This is the bottom plate of a heavy-lift drone's round hub. Positions are from its centre, with 0 degrees to the right.
- Eight arms leave at 0, 45, 90 degrees and so on. Their clamps are 43 mm wide and stand on this plate, with M3 bolts at radii 120, 215 and 231 mm, 18.5 mm to either side of each arm.
- Four legs hang below. Their M5 screws stand at (±131.35, ±100), (±202.35, ±82) and (±202.35, ±138).
- A rim wall reaches out to radius 259 mm, with M3 bolts at radius 251, midway between arms.
- A hand must reach fuses and switches within radius 95 mm. The cover's four M3 screws stand at radius 105, on the diagonals.
- Each arm lifts up to 132 N at radius 800 mm; a landing brings about 110 N m from each leg.
- Cooling air enters here, and water must drain.
- Live 44 V parts lie close above. Low mass matters. The shop can't cut carbon fibre.
- 15 a year.

The plate has to join arms and legs, yet let through air and a hand. I rout it from 3 mm phenolic laminate: it insulates near the live parts and has about half the density of aluminium.

A 520 mm disc just covers the rim wall. The hand opening is 196 mm across, which leaves 7 mm from its edge to the centres of the cover's screws. Those screws enter press nuts in 4.2 mm holes.

Between the arms where no leg stands, four tapered windows run from 145 to 240 mm out. Their edges stay 27 mm from the centreline of the arm beside them, 5.5 mm clear of its clamps. Two more windows, 60 x 50 mm, lie under the arms at 0 and 180 degrees, between their clamps. The six take out about 130 cm³. Beside the legs I cut four 26 x 36 mm openings, which serve as air inlets and drains. The large windows' 14 mm corners suit the router and avoid sharp notches.

CAD program (CadQuery, mm):

```python
"""Lower hub plate. Air inlets and drains lie beside the legs; where no leg stands, wide windows lighten it"""

import math
import cadquery as cq


def sin(degrees):
    return math.sin(math.radians(degrees))


def cos(degrees):
    return math.cos(math.radians(degrees))


def tan(degrees):
    return math.tan(math.radians(degrees))


def polar(radius, degrees, across=0):
    """The point at that radius and angle, shifted anticlockwise across the ray."""
    return (radius * cos(degrees) - across * sin(degrees), radius * sin(degrees) + across * cos(degrees))


SIDES = (-1, 1)
M3_CLOSE = 3.2
M3_CLEAR = 3.4
M5_CLEAR = 5.5
THICK = 3
ARMS = 8
ARM_STEP = 360 / ARMS
ARM_ANGLES = [270 - ARM_STEP * k for k in range(ARMS)]  # clockwise from the nose
BAY_ANGLES = [a + ARM_STEP / 2 for a in ARM_ANGLES]
LEG_BAY_ANGLES = [a for a in BAY_ANGLES if abs(sin(a)) < 0.5]
ARM_Z = 790
GAP = 40  # between each pair of plates
CLAMP_BOLT = 18.5
HUB_R = 260
HUB_TOP = GAP / 2 + THICK
TAIL_CLAMP = 120
ROOT_CLAMP = 223
ROOT_CLAMP_ROWS = (-8, 8)
HATCH_R = 98
HATCH_SCREW_R = 105
HATCH_SCREWS = [polar(HATCH_SCREW_R, a) for a in ARM_ANGLES[1::2]]
PRESS_NUT_HOLE = 4.2
BAY_WINDOW, BAY_WINDOW_SPOKE, WINDOW_CORNER = (145, 240), 54, 14  # in the lower plate: from and to radius; what stays under an arm
SIDE_WINDOW_R, SIDE_WINDOW = 168, (60, 50)  # under the two arms that lie between the legs
SKIRT_BOLT_R = 251
LEG_X = 320
LEG_Y = 110
KNEE_Z = 540
LEG_SLOPE = 35
LEG_FLANGE_T = 9
LEG_FLANGE_BOLTS = [(-36, -10), (35, -28), (35, 28)]  # M5, from below, clear of the leg; y runs away from the hub's middle
ROOT_Z = ARM_Z - HUB_TOP - LEG_FLANGE_T
ROOT_X = LEG_X - (ROOT_Z - KNEE_Z) * tan(LEG_SLOPE)
INLET_R = 162
INLET = (26, 36)


def both_sides(half):
    """A closed outline from the half that lies at +y."""
    return [(x, -y) for x, y in half] + half[::-1]


def clamp_bolts(radius, angle):
    return [polar(radius, angle, side * CLAMP_BOLT) for side in SIDES]


LEG_BOLT_POINTS = [(side * (ROOT_X + x), end * (LEG_Y + y)) for side in SIDES for end in SIDES for x, y in LEG_FLANGE_BOLTS]
TAIL_BOLT_POINTS = [p for a in ARM_ANGLES for p in clamp_bolts(TAIL_CLAMP, a)]
ROOT_BOLT_POINTS = [p for a in ARM_ANGLES for row in ROOT_CLAMP_ROWS for p in clamp_bolts(ROOT_CLAMP + row, a)]


def hub_disc():
    """What both hub plates share."""
    return (
        cq.Workplane("XY")
        .circle(HUB_R)
        .pushPoints(TAIL_BOLT_POINTS)
        .circle(M3_CLEAR / 2)
        .pushPoints(ROOT_BOLT_POINTS)
        .circle(M3_CLOSE / 2)
        .pushPoints([polar(SKIRT_BOLT_R, a) for a in BAY_ANGLES])
        .circle(M3_CLEAR / 2)
        .pushPoints(LEG_BOLT_POINTS)
        .circle(M5_CLEAR / 2)
    )


window = (
    cq.Workplane("XY")
    .polyline(both_sides([(r, r * tan(ARM_STEP / 2) - BAY_WINDOW_SPOKE / 2 / cos(ARM_STEP / 2)) for r in BAY_WINDOW]))
    .close()
    .extrude(THICK)
    .edges("|Z")
    .fillet(WINDOW_CORNER)
)
inlet = cq.Workplane("XY").center(INLET_R, 0).rect(*INLET).extrude(THICK).edges("|Z").fillet(4)
side_window = (
    cq.Workplane("XY").center(SIDE_WINDOW_R, 0).rect(*SIDE_WINDOW).extrude(THICK).edges("|Z").fillet(WINDOW_CORNER)
)

result = (
    hub_disc()
    .pushPoints([(0, 0)])
    .circle(HATCH_R)
    .pushPoints(HATCH_SCREWS)
    .circle(PRESS_NUT_HOLE / 2)
    .extrude(THICK)
)
for a in BAY_ANGLES:
    opening = inlet if a in LEG_BAY_ANGLES else window
    result = result.cut(opening.rotate((0, 0, 0), (0, 0, 1), a))
for a in (0, 180):
    result = result.cut(side_window.rotate((0, 0, 0), (0, 0, 1), a))
```
